Closing the rear of a miniature motor, this part pushes a sliding bearing forward with about 1.0 N so that the rotor has no end play. It goes over a steel holder with four flats, 5.5 mm across, which begin 0.5 mm ahead of the cap's inner face; the bearing, 3.78 mm across, has a pip 0.3 mm wide on the axis, 0.135 mm ahead of that face, in a dish 2.8 mm wide whose floor lies 0.4 mm ahead, and a rim 0.04 mm ahead. The holder's end is level with the cap's inner face, but has a pocket for the cap, 5.5 mm square, turned 45° to the flats and 0.2 mm deep; the motor's can begins 1.0 mm ahead. Lengths in the motor vary by 0.17 mm either way, so the cap must be able to sit deeper or shallower before it is fixed; the force may then lie between 0.7 and 1.4 N, a hard push must end on the cap itself, and 500,000 are needed a year.

Spring and cover are one piece of full-hard 301 strip, 0.1 mm thick, from a progressive die. A C-shaped slit leaves a tongue 1.4 mm wide, rooted 0.65 mm from the axis. Pushed 0.04 mm further at about 10 N/mm, the highest preload of 1.4 N becomes 1.8 N, and the root sees 6 × 1.8 × 0.65 / (1.4 × 0.1²) = 500 MPa, which full-hard strip bears.

Tongue and face flex together at an estimated 10 N/mm, still to be tested; formed 0.1 mm too far in, they press with 1.0 N. The model shows the tongue as it sits in the motor, and a cap made to that shape would not press at all: the die must tilt the free tongue further in from its root, until it stands 0.235 mm ahead of the face on the axis, where the pip bears; its tip, 0.7 mm past the axis, then stands deeper still. Two 25° bends sink the tongue's end by 0.135 mm, so that it lies square on the pip. The opening is 2.8 mm wide, so in a hard push the bearing's rim lands on the face.

Four tabs, 1.7 mm wide and 0.8 mm long, slide over the holder's flats with 0.01 mm of play each. They centre the cap at any depth, and two are laser welded once it is set. Bend radii are 0.4 mm, the least for such hard strip.

The model, in FreeCAD:

```python
"""Spring cap, with its tongue as it sits under load; free, it tilts from its root and stands 0.1 mm further toward +z on the axis.
z = 0 on the inner face, with the tabs toward +z."""

import FreeCAD as App
import Part
from FreeCAD import Vector
from math import cos, radians, sin, sqrt, tan

HOLDER_FLATS = 5.5
CAP_T = 0.1
CAP_OPENING = 2.8
CAP_R = 4 * CAP_T  # the least that hard strip bears
CAP_EDGE, CAP_RELIEF = 2.7, 0.5
TAB_W, TAB_L, TAB_PLAY = 1.7, 0.8, 0.01
TONGUE_W, TONGUE_RELIEF, TONGUE_ANGLE = 1.4, 0.25, -25
TONGUE_ROOT = sqrt((CAP_OPENING / 2 - TONGUE_RELIEF)**2 - (TONGUE_W / 2 + TONGUE_RELIEF)**2)  # where the round ends of its slit begin
JOGGLE_ANGLE, JOGGLE_FLAT = 25, 0.12  # two bends sink the tongue's end, so that it lies square on the pip
PIP_DEPTH = (2 * CAP_R + CAP_T) * (1 - cos(radians(JOGGLE_ANGLE))) + JOGGLE_FLAT * sin(radians(JOGGLE_ANGLE))
TAB_BEND = HOLDER_FLATS / 2 + TAB_PLAY - CAP_R

ORIGIN, Z = Vector(0, 0, 0), Vector(0, 0, 1)


def outline(*runs):
    """The face within a loop of single points and three-point arcs, joined by straight lines."""
    edges = []
    for run, following in zip(runs, runs[1:] + runs[:1]):
        if len(run) == 3:
            edges.append(Part.Arc(*run).toShape())
        if run[-1].distanceToPoint(following[0]) > 1e-6:
            edges.append(Part.makeLine(run[-1], following[0]))
    return Part.Face(Part.Wire(edges))


def bend(centre, radius, start, end):
    """Three points of an arc in the XZ plane."""
    return [centre + Vector(radius * cos(radians(a)), 0, radius * sin(radians(a))) for a in (start, (start + end) / 2, end)]


def slot(start, length, width):
    """A slot along x, with the centre of its first round end at x = start."""
    r, end = width / 2, start + length
    return outline(
        [Vector(start, r, 0), Vector(start - r, 0, 0), Vector(start, -r, 0)],
        [Vector(end, -r, 0), Vector(end + r, 0, 0), Vector(end, r, 0)],
    )


def square(half):
    return Part.makeBox(2 * half, 2 * half, CAP_T, Vector(-half, -half, -CAP_T))


def cap_outline():
    """The cap's face up to the bends of its four tabs."""
    face = square(TAB_BEND).common(square(CAP_EDGE).rotated(ORIGIN, Z, 45))
    relief = slot(TAB_BEND - CAP_RELIEF / 5, CAP_RELIEF, CAP_RELIEF).extrude(Vector(0, 0, -CAP_T))
    reliefs = []
    for angle in (0, 90, 180, 270):
        for side in (1, -1):
            moved = relief.translated(Vector(0, side * (TAB_W + CAP_RELIEF) / 2, 0))
            reliefs.append(moved.rotated(ORIGIN, Z, angle))
    return face.cut(reliefs)


def cap_opening():
    """The opening around the thrust tongue, which is rooted on +x."""
    r = CAP_OPENING / 2
    y = TONGUE_W / 2 + TONGUE_RELIEF
    scale = r / (r - TONGUE_RELIEF)
    upper = Vector(TONGUE_ROOT * scale, y * scale, 0)
    lower = Vector(TONGUE_ROOT * scale, -y * scale, 0)
    face = outline(
        [Vector(TONGUE_ROOT, TONGUE_W / 2, 0), Vector(TONGUE_ROOT + TONGUE_RELIEF, y, 0), upper],
        [upper, Vector(-r, 0, 0), lower],
        [lower, Vector(TONGUE_ROOT + TONGUE_RELIEF, -y, 0), Vector(TONGUE_ROOT, -TONGUE_W / 2, 0)],
    )
    return face.extrude(Vector(0, 0, -CAP_T))


def tongue():
    """The thrust tongue from its root on, joggled toward the rotor."""
    setback = (CAP_R + CAP_T / 2) * tan(radians(JOGGLE_ANGLE / 2))
    knee = TONGUE_ROOT - setback
    foot = knee - PIP_DEPTH / tan(radians(JOGGLE_ANGLE))
    first = Vector(TONGUE_ROOT, 0, CAP_R)
    second = Vector(foot - setback, 0, PIP_DEPTH - CAP_T - CAP_R)
    section = outline(
        bend(first, CAP_R, 270, 270 - JOGGLE_ANGLE),
        bend(second, CAP_R + CAP_T, 90 - JOGGLE_ANGLE, 90),
        [Vector(-TONGUE_W, 0, PIP_DEPTH)],
        [Vector(-TONGUE_W, 0, PIP_DEPTH - CAP_T)],
        bend(second, CAP_R, 90, 90 - JOGGLE_ANGLE),
        bend(first, CAP_R + CAP_T, 270 - JOGGLE_ANGLE, 270),
    )
    leaf = section.translated(Vector(0, -TONGUE_W, 0)).extrude(Vector(0, 2 * TONGUE_W, 0))
    plan = slot(0, CAP_OPENING, TONGUE_W).translated(Vector(0, 0, -CAP_R))
    return leaf.common(plan.extrude(Vector(0, 0, 2 * CAP_R)))


tab_centre = Vector(TAB_BEND, 0, CAP_R)
tab_section = outline(
    bend(tab_centre, CAP_R + CAP_T, 270, 360),
    [Vector(TAB_BEND + CAP_R + CAP_T, 0, TAB_L)],
    [Vector(TAB_BEND + CAP_R, 0, TAB_L)],
    bend(tab_centre, CAP_R, 360, 270),
)
tab = tab_section.translated(Vector(0, -TAB_W / 2, 0)).extrude(Vector(0, TAB_W, 0))

cap = cap_outline().cut(cap_opening().rotated(ORIGIN, Z, TONGUE_ANGLE))
tabs = [tab.rotated(ORIGIN, Z, angle) for angle in (0, 90, 180, 270)]
cap = cap.multiFuse([tongue().rotated(ORIGIN, Z, TONGUE_ANGLE)] + tabs).removeSplitter()

result = cap
Part.show(result)
```
